This is the column beside the overhang of a gantry loader's beam. It carries about 8 kN in normal work. Datum is the middle of its foot, with x along the beam and y across it.

It's welded to a foot plate at height 0 and to a cap plate 1,476 mm up; the cap is 250 mm in x and 430 mm in y. On the -y side a 200 mm square tie meets it from 0 to 200 mm and a 200 mm square brace from 610 to 1,010 mm. The load hangs out toward -y.

If the carriage runs away, the column sees 37 kN along x for a few milliseconds, 1,790 mm above the foot. It mustn't collapse. The finished weldment goes through a stress-relief furnace. Twenty a year, painted, indoors. The beam's other column has M6 threads and carries the lubricator on them; nothing is screwed to this one.

The normal 8 kN is trivial; the crash sets the section. I choose S235 tube, 200 mm in x and 300 mm in y, with a 6 mm wall. Treated as a post fixed at its foot, it sees 37 kN × 1,790 mm, about 170 MPa. A 4 mm wall would reach yield at 235 MPa. Joints may still yield locally.

The long side lies across the beam, where the load hangs out every day. The 200 mm face is as wide as the brace and tie, so their side walls line up with the column's. They land on its rounded corners, though: at the 20 mm radius drawn, a flat-cut end leaves a gap of 7 mm at the inside of their 5 mm side walls and 20 mm at the outside, too wide for a fillet weld. So I ask the designer of brace and tie to let the side walls reach up to 7 mm further toward +y, until their inside edges touch the corners. Along the brace, which rises at 60°, that is 14 mm. The top and bottom walls stay flat-cut. What remains is a groove, 5 mm deep and open 13 mm at the outside, which is welded full.

The tube is sawn square to 1,476 mm, then drilled before welding. A 16 mm vent sits 130 mm up in one of the wide faces. I leave out the other column's seven M6 threads for lubricator and pipe clip, since nothing is screwed to this one.

CAD program (build123d, mm):

```python
"""Middle column."""

import math
from collections import namedtuple
from build123d import *

tube_w, tube_h, tube_r = 300, 200, 20
tube_wall = 6
column_l = 1476
vent_d = 16
lead_in = 0.5
drill_point = 118
UP = (0, 0, 1)
NEAR = (-1, 0, 0)
UNDER = (Align.CENTER, Align.CENTER, Align.MAX)
Holes = namedtuple("Holes", "spots face d depth thread pitch thread_depth seat reamed blind", defaults=(0, 0, 0, None, False, False))


def plain(d, depth, spots, face=UP):
    return Holes(spots, face, d, depth)


def grid(xs, ys, zs):
    """Every point with these coordinates; a single number stands for itself."""
    xs, ys, zs = ([v] if isinstance(v, (int, float)) else v for v in (xs, ys, zs))
    return [(x, y, z) for x in xs for y in ys for z in zs]


middle_column_holes = {"vent": plain(vent_d, tube_wall, grid(-tube_h / 2, -70, 130), NEAR)}


def mouths(holes, sink=0):
    return [Plane(spot, z_dir=holes.face).offset(-sink).location for spot in holes.spots]


def drill(*sets):
    """Cuts sets of holes into the part that is being built."""
    for holes in sets:
        with Locations(*mouths(holes)):
            Cylinder(holes.d / 2, holes.depth, align=UNDER, mode=Mode.SUBTRACT)
            if holes.thread:
                Cylinder(holes.thread / 2, holes.thread_depth, align=UNDER, mode=Mode.SUBTRACT)
            if holes.seat:
                Cylinder(holes.seat[0] / 2, holes.seat[1], align=UNDER, mode=Mode.SUBTRACT)
            if holes.reamed:
                Cone(holes.d / 2, holes.d / 2 + lead_in, lead_in, align=UNDER, mode=Mode.SUBTRACT)
        if holes.blind:
            with Locations(*mouths(holes, holes.depth)):
                Cone(0, holes.d / 2, holes.d / 2 / math.tan(math.radians(drill_point / 2)), align=UNDER, mode=Mode.SUBTRACT)


def tube_section(w, h, r, wall):
    with BuildSketch() as section:
        RectangleRounded(w, h, r)
        RectangleRounded(w - 2 * wall, h - 2 * wall, r - wall, mode=Mode.SUBTRACT)
    return section.sketch


holes = middle_column_holes

with BuildPart() as tube:
    extrude(tube_section(tube_h, tube_w, tube_r, tube_wall), amount=column_l)
    drill(*holes.values())

result = tube.part
```
